- Holds the flight controller under the hub of a camera aircraft.
- All positions are from the plate's centre.
- Hangs from four posts with M3 threads at (±28, ±28) mm, 12 mm below the hub.
- The controller has M3 holes on a 45 mm square. Its leads pass up through the middle into the hub.
- Small extras, such as a receiver, are held with 20 mm straps.
- Hub nuts all round need spanner room outside an 82 mm square.
- It carries 0.2 kg, or 6 N in a 3 g landing, outdoors.
- Make 1,500 a year, cheaply.

Six newtons is next to nothing for a 2 mm sheet, so cost decides: phenolic laminate, drilled and routed.

The plate is 73 mm square with 4 mm corner radii. That stays inside the 82 mm square, so the hub nuts can be reached with the plate in place, and it leaves 6.9 mm of sheet outside each post hole.

Post and controller holes are both 3.2 mm. They lie on the same diagonals, 7.8 mm apart, which leaves a 4.6 mm web and room for two M3 screw heads side by side. A 20 mm hole in the middle passes the leads. Four slots of 24 x 5 mm, one along each side, take the straps.

CAD program (FreeCAD, mm):

```python
"""Equipment plate."""

import FreeCAD as App
import Part
from FreeCAD import Vector

SHEET = 2  # the plate's thickness
M3_HOLE = 3.2
GEAR_W, GEAR_CORNER = 73, 4
GEAR_POSTS, GEAR_HOLES = 56, 45  # squares of its posts, and of a flight controller's screws
GEAR_EYE, GEAR_SLOT_R, GEAR_SLOT = 20, 27, (24, 5)
SHORT_POSTS = [(i * GEAR_POSTS / 2, j * GEAR_POSTS / 2) for i in (1, -1) for j in (1, -1)]
SCREWS = [(i * GEAR_HOLES / 2, j * GEAR_HOLES / 2) for i in (1, -1) for j in (1, -1)]

plate = Part.makeBox(GEAR_W, GEAR_W, SHEET, Vector(-GEAR_W / 2, -GEAR_W / 2, 0))
corners = [e for e in plate.Edges if abs(e.CenterOfMass.z - SHEET / 2) < 1e-6]
plate = plate.makeFillet(GEAR_CORNER, corners)

# one slot on +x, lying along y
r = GEAR_SLOT[1] / 2
h = GEAR_SLOT[0] / 2 - r
x0, x1 = GEAR_SLOT_R - r, GEAR_SLOT_R + r
outline = Part.Wire([
    Part.LineSegment(Vector(x1, -h, 0), Vector(x1, h, 0)).toShape(),
    Part.Arc(Vector(x1, h, 0), Vector(GEAR_SLOT_R, h + r, 0), Vector(x0, h, 0)).toShape(),
    Part.LineSegment(Vector(x0, h, 0), Vector(x0, -h, 0)).toShape(),
    Part.Arc(Vector(x0, -h, 0), Vector(GEAR_SLOT_R, -h - r, 0), Vector(x1, -h, 0)).toShape(),
])
slot = Part.Face(outline).extrude(Vector(0, 0, SHEET))

cutters = [slot.rotated(Vector(0, 0, 0), Vector(0, 0, 1), a) for a in (0, 90, 180, 270)]
cutters.append(Part.makeCylinder(GEAR_EYE / 2, SHEET))
for x, y in SHORT_POSTS + SCREWS:
    cutters.append(Part.makeCylinder(M3_HOLE / 2, SHEET, Vector(x, y, 0)))

result = plate.cut(cutters)
Part.show(result)
```
